Two rollers carry the tail of a sliding tray inside a vacuum chamber. Each turns on a shoulder screw in the end of the tray's axle.

- Shoulder 8 mm in diameter and 10 mm long, starting at the axle's end face. Screw head 13 mm in diameter and 5.5 mm high.
- The rail is a bent steel channel, 51 mm high inside. Its upright back lies 17 mm from the axle's end face, and its inside corners have a 3 mm radius.
- The axle's centre runs 25 mm above the channel's floor.
- Load: at most 460 N upwards with the tray out, and 220 N downwards with it in. Travel is 750 mm at hand speed.
- The screw must never rub on the rail's back, even when the tray drifts sideways.
- No lubricant; resin vapour; 10 to 40 °C. The chamber needs two, so 200 a year.

The axle's height fixes the diameter at 50 mm, which leaves 1 mm of play under the channel's top. I turn the roller from acetal rod, which runs dry on a steel shoulder and needs no bearing. The pressure is moderate: 460 / (8 x 9.8) = 5.9 MPa.

A width of 16 mm fills the channel but leaves 1 mm of side play to its back. The screw head mustn't reach the back, so it sinks into a recess 14 mm in diameter and 6.2 mm deep. That leaves a hub 9.8 mm long on the 10 mm shoulder. The screw can be pulled up tight and the roller still has 0.2 mm to turn freely. The bore is 8.2 mm.

The outer rim has a 3 mm chamfer. A sharp rim would climb the channel's bent corners and wedge there.

The part in build123d (millimetres):

```python
"""Shelf roller. z = 0 is its outer face, with the recess for the screw's head; the side towards the axle is at z = -16."""

from build123d import *

ROLLER_D, ROLLER_WIDTH, ROLLER_CHAMFER, ROLLER_RECESS, ROLLER_PLAY = 50, 16, 3, 14, 0.2  # the chamfer clears the rail's bends
JOURNAL_D = 8
JOURNAL = 10
DOWN = (Align.CENTER, Align.CENTER, Align.MAX)

with BuildPart() as roller:
    Cylinder(ROLLER_D / 2, ROLLER_WIDTH, align=DOWN)
    chamfer(roller.edges().sort_by(Axis.Z)[-1], ROLLER_CHAMFER)
    CounterBoreHole((JOURNAL_D + ROLLER_PLAY) / 2, ROLLER_RECESS / 2, ROLLER_WIDTH - JOURNAL + ROLLER_PLAY)

result = roller.part
```
